Two of these cross-members tie the side rails of a towed sewer float together and seat its two hulls; thirty are needed a year. Measured from the craft's centreline and down from the rails' top faces, the rails' inner faces stand at ±104 mm and are 25 mm high, with an M8 bolt coming through each at 12.5; the hulls are 127 across with axes at ±108 and 88.5 down; each hull's strap ends in a flange 41 down, with an M6 nut at ±30 that must be drawn upward; and on the centreline an M12 eye passes through at 12.5 and two M5 screws for a hanging bracket at 45 and 57. A deck lies flat across the rails, and the eye's ring, 42 mm off the member's face, pulls with 600 N lengthwise, upward or sideways, in sewage.

The piece is a short beam with two round seats, so I mill it from 20 mm 6061-T6 plate as one flat profile and anodise it. The ends are tapped M8, 20 deep, which leaves 6 mm of metal on each side of the thread.

The beam is 39 mm deep. A tongue 28 mm wide carries on down to 64 mm in the middle, where the bracket's screws need it. The hull seats are cut at the hulls' own diameter.

Pulled lengthwise, the middle sees 600 N x 208 mm / 4 = 31 N m. The tongue is too short along the beam to share in this, so I count the beam alone. Less the eye's 13 mm hole, 26 mm of its height remains: 26 x 20² / 6 = 1730 mm³, or 18 MPa, where the plate yields at about 240.

The strap screws go in from above. Their heads are sunk 7 mm in 11 mm counterbores, because the deck lies directly on top. The belly ends 2 mm above the strap flanges, so the screws can still draw the straps tight.

The model, in OpenSCAD:

```openscad
// Saddle. x runs across from the craft's centreline, y runs up, with the rails' top faces at y = 182, and z runs through the plate from its middle.

$fn = 96;
eps = 0.01;

SIDES = [-1, 1];
M8_PITCH = 1.25;
M5_CLEAR = 5.5;
M6_CLEAR = 6.6;
M12_CLEAR = 13;
RAIL_W = 50;
RAIL_H = 25;
RAIL_Y = 129;
RAIL_Z = 169.5;
RAIL_IN = RAIL_Y - RAIL_W / 2;
RAIL_TOP = RAIL_Z + RAIL_H / 2;
SADDLE_T = 20;
SADDLE_BELLY = 143;
TONGUE_W = 28;
TONGUE_Z = 118;
TONGUE_R = 3;
TONGUE_ROOT_R = 7;
STRAP_SCREW_Y = 30;
STRAP_HEAD_D = 11;
STRAP_SINK = 7;
TOW_Z = RAIL_Z;
HULL_D = 127;
HULL_Y = 108;
HULL_Z = RAIL_Z - RAIL_H / 2 - HULL_D / 2;
HANGER_SCREW_Z = [125, 137];

// A hole down from the origin, open at the top.
module hole(diameter, depth) {
    translate([0, 0, -depth])
        cylinder(d = diameter, h = depth + eps);
}

// A thread at its major diameter, drilled three pitches deeper.
module tapped(size, depth, pitch) {
    hole(size - pitch, depth + 3 * pitch);
    hole(size, depth);
}

module tongue() {
    hull() {
        for (s = SIDES)
            translate([s * (TONGUE_W / 2 - TONGUE_R), TONGUE_Z + TONGUE_R])
                circle(r = TONGUE_R);
        translate([-TONGUE_W / 2, SADDLE_BELLY])
            square([TONGUE_W, 1]);
    }
}

module outline() {
    // Rounds only the inner corners, where the tongue meets the belly.
    offset(r = -TONGUE_ROOT_R)
        offset(delta = TONGUE_ROOT_R)
            union() {
                tongue();
                translate([-RAIL_IN, SADDLE_BELLY])
                    square([2 * RAIL_IN, RAIL_TOP - SADDLE_BELLY]);
            }
}

module plate() {
    translate([0, 0, -SADDLE_T / 2])
        linear_extrude(height = SADDLE_T)
            difference() {
                outline();
                for (s = SIDES)
                    translate([s * HULL_Y, HULL_Z])
                        circle(d = HULL_D, $fn = 288);
                for (z = HANGER_SCREW_Z)
                    translate([0, z])
                        circle(d = M5_CLEAR);
                translate([0, TOW_Z])
                    circle(d = M12_CLEAR);
            }
}

difference() {
    plate();
    for (s = SIDES) {
        translate([s * RAIL_IN, RAIL_Z, 0])
            rotate([0, s * 90, 0])
                tapped(8, 20, M8_PITCH);
        translate([s * STRAP_SCREW_Y, RAIL_TOP, 0])
            rotate([-90, 0, 0]) {
                hole(M6_CLEAR, RAIL_TOP - SADDLE_BELLY + eps);
                hole(STRAP_HEAD_D, STRAP_SINK);
            }
    }
}
```
